Inside a robot's elbow, loose wires lie above a turning encoder ring. Something must keep them apart and give the wires a hold. Datum: the joint's axis, with x toward the side port.
- Three M3 spacers at radius 29.5 mm, at 180° and ±55°, clamp it from both sides; the larger are 5.5 mm across flats
- The encoder ring, Ø14, turns 2 mm below
- On the axis, a rubber sleeve made for a 6.5 mm hole in 1 mm sheet holds one wire bundle
- A 2.5 mm cable tie holds a second bundle at x = 0, y = 10
- A Ø12 solenoid stands up through this level at radius 15.5 mm, at 135°
- Plugs and motor leads rise between the spacers, which must stay reachable
- 2,000 a year

The rubber sleeve settles the thickness at 1 mm. Loads are only the pull of a few wires, so 5052 aluminium sheet is enough. It is cut by laser with no special tool, then tumbled, because wires will touch its edges.

A full disc would cover the plugs. The plate is therefore a spider: a Ø20 hub that hides the Ø14 ring, and three arms 6.4 mm wide that run to the spacers. The corners between hub and arms are rounded by 2 mm.

The hub has the 6.5 mm hole for the sleeve. A 3 mm hole at y = 6.5 lets the cable tie loop round the hub's edge. A Ø13.2 cut leaves 0.6 mm round the solenoid and takes a shallow bite out of the hub.

The model, in CadQuery:

```python
"""Medium guard plate."""

from math import cos, hypot, radians, sin
import cadquery as cq

CLEAR = {2.5: 2.9, 3: 3.4, 4: 4.5, 5: 5.5, 6: 6.6}
RIB = 6.4
CATCH_R = 15.5
CATCH_ANGLE = 135
SOLENOID = (12, 15)
GUARD = 1
GUARD_HUB = 10
GUARD_EYE = 6.5

post_r = 29.5
post_angle = 55
post_angles = (post_angle, 180, -post_angle)


def polar(r, angle):
    return r * cos(radians(angle)), r * sin(radians(angle))


posts = [polar(post_r, a) for a in post_angles]
CATCH_AT = polar(CATCH_R, CATCH_ANGLE)

spider = cq.Workplane("XY").circle(GUARD_HUB).extrude(GUARD)
for angle in post_angles:
    rib = (
        cq.Workplane("XY")
        .pushPoints([polar(post_r / 2, angle)])
        .slot2D(post_r + RIB, RIB, angle)
        .extrude(GUARD)
    )
    spider = spider.union(rib)

spider = (
    spider.edges("|Z")
    .filter(lambda e: abs(hypot(e.Center().x, e.Center().y) - GUARD_HUB) < 0.01 and abs(e.Center().y) > 1)
    .fillet(2)
)

result = (
    spider.faces(">Z").workplane(origin=(0, 0, GUARD))
    .pushPoints([CATCH_AT]).hole(SOLENOID[0] + 1.2)  # clears the solenoid
    .pushPoints(posts).hole(CLEAR[3])
    .pushPoints([(0, 0)]).hole(GUARD_EYE)
    .pushPoints([(0, GUARD_EYE)]).hole(3)  # for cable ties
)
```
